Wet clippings fly about under a robotic mower, and this cover keeps them off the 60 W motor of its main cutter while letting the motor's heat out. Measured from the motor's axis and the ring-shaped seat on the cutting deck (z = 0, x forward), the motor is 50 mm across and ends at z = 51, the deck has holes for three 2.9 mm screws on a 35 mm radius at 0°, 120° and 240° and lets air in at the seat, and a 5 mm cable leaves upward at x = 8 in a grommet for an 18 mm hole. The cover also carries the steel tongue by which the deck is lifted, on two 4.2 mm screws at x = −10, y = ±12, z = 67: normally 19 N upward, 41 mm behind those screws, or 100 N if the lift jams; there is room up to z = 80, and 30,000 are needed a year.

Two jobs meet here: a cover with a chimney, and a lifting point. Glass-filled PP is stiff enough for the lift and stands wet grass, and a plain cup leaves its mould without slides.

The wall is 2.5 mm thick. It starts at 27 mm radius and leans in by 1°, which leaves an air gap of 2 mm at the foot and about 1 mm at the motor's top. Air rises through this gap and leaves by three 8 mm holes in the roof.

The tongue sits on two posts that stand 6 mm above the roof. Lifting 19 N so far behind the screws pulls each with about 19 × 45 / 4.1 / 2 = 100 N, and a jam with about 550 N, so the screw holes are 12 mm deep. The posts therefore run on below the roof, and end 2.5 mm above the motor. Corners inside the cup are rounded by 1.2 mm. Three 8 mm wide ears take the deck screws.

CAD program (build123d, mm):

```python
"""Main motor cup. x and y are measured from the motor's axis, but z from the ground: the seat on the deck is at z = 82."""

import math
from build123d import *

def lean(degrees):
    return math.tan(math.radians(degrees))


def both(points):
    """Points (x, y, ...) and their mirror images across the middle plane."""
    return [(p[0], side * p[1], *p[2:]) for p in points for side in (1, -1)]


def shifted(points, by):
    return [(p[0] + by[0], p[1] + by[1], *p[2:]) for p in points]


def round_about(radius, count, start=0):
    return [(radius * math.cos(a), radius * math.sin(a)) for a in (math.radians(start + 360 * k / count) for k in range(count))]


MAIN_AT = (-175, 0)
GROMMET_D = 18
CUP_SEAT = 82
MAIN_CUP = (27, 143, round_about(35, 3))
TONGUE_Z = 149
TONGUE_SCREWS = both([(MAIN_AT[0] - 10, 12)])


def peg(at, z0, z1, d, draft=0.6):
    """A boss or core pin along z that is d across at z1 and widens toward its root at z0."""
    root = d + 2 * abs(z1 - z0) * lean(draft)
    return Solid.make_cone(root / 2, d / 2, abs(z1 - z0), Plane((*at[:2], z0), z_dir=(0, 0, z1 - z0))) if draft else Solid.make_cylinder(d / 2, abs(z1 - z0), Plane((*at[:2], z0), z_dir=(0, 0, z1 - z0)))


def pilot(at, mouth, depth, screw=4.2):
    """The cored hole for a thread-forming screw; depth is negative downward."""
    return peg(at, mouth, mouth + depth, 0.8 * screw - 2 * abs(depth) * lean(0.6))


def rim(x0, x1, y0, y1, r, z, grow=0):
    """A rectangle with round corners at height z, grown all round."""
    return rounded([(x1 + grow, y0 - grow, z), (x1 + grow, y1 + grow, z), (x0 - grow, y1 + grow, z), (x0 - grow, y0 - grow, z)], max(r + grow, 0.2) if r else 0)


def pad(x0, x1, y0, y1, z0, z1, r=0, draft=1.0, grow=0):
    """A block that has this outline at z0 and narrows toward z1 by its draft."""
    return Solid.make_loft([rim(x0, x1, y0, y1, r, z0, grow), rim(x0, x1, y0, y1, r, z1, grow - abs(z1 - z0) * lean(draft))], ruled=True)


def polygon(points):
    return Wire.make_polygon([Vector(*p) for p in points])


def rounded(corners, radii):
    """A flat outline through corners (x, y, z), each rounded by its radius."""
    points = [Vector(*c) for c in corners]
    radii = radii if isinstance(radii, (list, tuple)) else [radii] * len(points)
    turns = []
    for k, (p, r) in enumerate(zip(points, radii)):
        back, ahead = (points[k - 1] - p).normalized(), (points[(k + 1) % len(points)] - p).normalized()
        half = math.radians(back.get_angle(ahead)) / 2
        turns.append((p + back * (r / math.tan(half)), p + (back + ahead).normalized() * (r / math.sin(half) - r), p + ahead * (r / math.tan(half))))
    edges = []
    for (a, m, b), r, following in zip(turns, radii, turns[1:] + turns[:1]):
        edges += [Edge.make_three_point_arc(a, m, b)] if r else []
        edges.append(Edge.make_line(b, following[0]))
    return Wire(edges)


def rod(start, way, d, length):
    return Solid.make_cylinder(d / 2, length, Plane(start, z_dir=way))


def turned(profile):
    """A profile (radius, z) turned about z."""
    return Solid.revolve(Face(polygon([(r, 0, z) for r, z in profile])), 360, Axis.Z)


def inside_corners(solid, *heights):
    """The edges along which two faces meet in a sharp hollow corner; with heights, only those that lie there."""
    seen, corners = {}, []
    for face in solid.faces():
        for edge in (edge for edge in face.edges() if not heights or any(abs((edge @ 0.5).Z - z) < 0.01 for z in heights)):
            normal = face.normal_at(edge @ 0.5)
            if normal.cross(seen.setdefault(edge, normal)).dot(edge % 0.5) < -0.6:
                corners.append(edge)
    return corners


def motor_cup(room, top, screws, vents):
    """Keeps clippings off a motor; its warm air leaves by the vents."""
    ears = [pad(room, math.hypot(x, y) + 4, -4, 4, CUP_SEAT, CUP_SEAT + 2.5, 2).rotate(Axis.Z, math.degrees(math.atan2(y, x))) for x, y in screws]
    taper = (top - CUP_SEAT) * lean(1)
    cup = turned([(room, CUP_SEAT), (room + 2.5, CUP_SEAT), (room + 2.5 - taper, top - 1.5), (room + 1 - taper, top), (0, top), (0, top - 2.5), (room - taper, top - 2.5)])
    cup = cup.fillet(1.2, inside_corners(cup))
    return cup.fuse(*(ear.cut(rod((0, 0, CUP_SEAT - 1), (0, 0, 1), 2 * room + 2, 5)) for ear in ears)).cut(
        *(rod((*at, CUP_SEAT - 1), (0, 0, 1), 3.3, 5) for at in screws), *(rod((*at, top - 3), (0, 0, 1), 8, 4) for at in vents))


MAIN_LEAD = (8, 0)

top, posts = MAIN_CUP[1], shifted(TONGUE_SCREWS, (-MAIN_AT[0], 0))
with BuildPart() as cup:
    add(motor_cup(*MAIN_CUP, [(-19, 0), *both([(3, 18)])]))
    add([peg(at, top - 1, z, 8.2) for at in posts for z in (TONGUE_Z, top - 7.5)])
    add([rod((*MAIN_LEAD, top - 4), (0, 0, 1), GROMMET_D, 5), *(pilot(at, TONGUE_Z, -12) for at in posts)], mode=Mode.SUBTRACT)

result = cup.part
```
